Beside a tote robot's mast, a cable chain runs up and down, and this part keeps people's hands and clothes off it from the side, from 277 to 2,100 mm above the floor. The column's side face is 200 mm deep; the chain is 32 mm wide with its middle 19 out from that face, and its moving strand runs 60 to 85 mm ahead of the column's front edge. The bracket at its moving end is a plate that runs 94 to 96 mm ahead of that edge and reaches 44 out from the side face. An aluminium cap bar, 15 x 234 mm and 50 high, sits on top with its middle 50.5 out from the column's face, nothing may stand out more than 70, and the guard meets only brushing contact. It comes off for service, and 300 are needed a year.

A long, light cover that bears almost nothing can be one bent sheet. I use 3 mm 5052 aluminium, laser-cut, bent, drilled and anodised.

Its section is a Z. A 252 mm panel stands 37 mm off the column, 2 mm outside the chain. At the rear it steps back to a 30 mm foot on the column's face. The front stays open for the moving end's bracket, and the panel's edge lies 5 mm ahead of the moving strand and 4 mm behind the bracket. A panel only as long as the cap bar, 234 mm, would end 18 mm further back and leave 13 mm of the strand where a hand or sleeve could touch it from the side.

Five M5 screws hold the foot, and four M4 screws join the panel to spacers on the column. These rows are 1,720 and 1,350 mm long, so their holes are 5.8 and 4.8 mm, the coarse series, to let every screw find its thread.

At the top, the panel bends outward into a lip that ends 58 mm from the column. The cap bar rests on it, held by two M5 screws from below.

CAD program (build123d, mm):

```python
"""Chain guard.

z is the height above the floor. The column's side face lies at x = 400 and its front edge at y = 210; the front is toward -y.
"""

from build123d import *

LEFT = (1, 0, 0)
RIGHT = (-1, 0, 0)
UP = (0, 0, 1)
CLEAR = {3: 3.4, 4: 4.5, 5: 5.5, 6: 6.6, 8: 9, 10: 11, 12: 13.5, 14: 15.5}
COARSE = {4: 4.8, 5: 5.8}  # the coarse series, for the chain guard's long rows of screws
COLUMN_X = 370
COLUMN_W = 60
COLUMN_OUT = COLUMN_X + COLUMN_W / 2
GUARD_X, GUARD_Y, GUARD_Z, GUARD_T = 440, (120, 372), (277, 2100), 3  # its front edge lies between the chain's moving strand and the bracket
GUARD_SCREWS = [(392, z) for z in range(330, 2100, 430)]
GUARD_STAYS = [(360, z) for z in range(705, 2100, 450)]
GUARD_CAP, GUARD_CAP_X, GUARD_CAP_SCREWS = (15, 234, 50), 450.5, (175, 335)


def folded(points, t, r):
    """The section of a bent sheet: one face follows the points, and the metal lies to their left."""
    near = [Vector(p) for p in points]
    normals = [Vector(UP).cross(b - a).normalized() for a, b in zip(near, near[1:])]
    far = [p + (m + n) * (t / (1 + m.dot(n))) for p, m, n in zip(near, normals[:1] + normals, normals + normals[-1:])]
    face = Face(Wire.make_polygon(near + far[::-1]))
    for p, q, m, n in zip(near[1:], far[1:], normals, normals[1:]):
        for corner, radius in zip((p, q) if m.cross(n).Z > 0 else (q, p), (r + t, r)):
            face = face.fillet_2d(radius, [face.vertices().sort_by_distance(corner)[0]])
    add(face)


def flange(face, a, b, angle, leaf, t, r):
    """Bends a leaf off the left of the edge a-b of a flat that lies on the plane face. leaf: its length, or its outline."""
    a, b = Vector(a), Vector(b)
    width, pivot = (b - a).length, t + r if angle > 0 else -r
    edge = face.location * Plane(a, b - a, UP).location
    section = Face(Wire.make_polygon([(0, 0, 0), (width, 0, 0), (width, 0, t), (0, 0, t)]))
    beyond = edge * Pos(0, 0, pivot) * Rot(angle, 0, 0) * Pos(0, 0, -pivot)
    points = leaf if isinstance(leaf, list) else [(0, 0), (width, 0), (width, leaf), (0, leaf)]
    add([edge * Solid.revolve(section, abs(angle), Axis((0, 0, pivot), LEFT if angle > 0 else RIGHT)),
         beyond * Solid.extrude(Face(Wire.make_polygon(points)), (0, 0, t))])


def boss(d, z0, z1, points=((0, 0),), on=Plane.XY, mode=Mode.ADD):
    with Locations(*[on.location * Pos(x, y, (z0 + z1) / 2) for x, y in points]):
        Cylinder(d / 2, abs(z1 - z0), mode=mode)


def holes(d, z0, z1, points=((0, 0),), on=Plane.XY):
    boss(d, z0, z1, points, on, Mode.SUBTRACT)


(y0, y1), (z0, z1), t = GUARD_Y, GUARD_Z, GUARD_T
with BuildPart() as part:
    with BuildSketch(Plane.XY.offset(z0)):
        folded([(GUARD_X, y0), (GUARD_X, y1), (COLUMN_OUT + t, y1), (COLUMN_OUT + t, y1 + 30)], t, t)
    extrude(amount=z1 - z0 - 2 * t)
    flange(Plane.YZ.offset(GUARD_X - t), (y0, z1 - 2 * t), (y1 - 10, z1 - 2 * t), 90, GUARD_CAP[0], t, t)
    holes(COARSE[5], COLUMN_OUT, COLUMN_OUT + t, GUARD_SCREWS, Plane.YZ)
    holes(COARSE[4], GUARD_X - t, GUARD_X, GUARD_STAYS, Plane.YZ)
    holes(CLEAR[5], z1 - t, z1, [(GUARD_CAP_X, y) for y in GUARD_CAP_SCREWS])

result = part.part
```
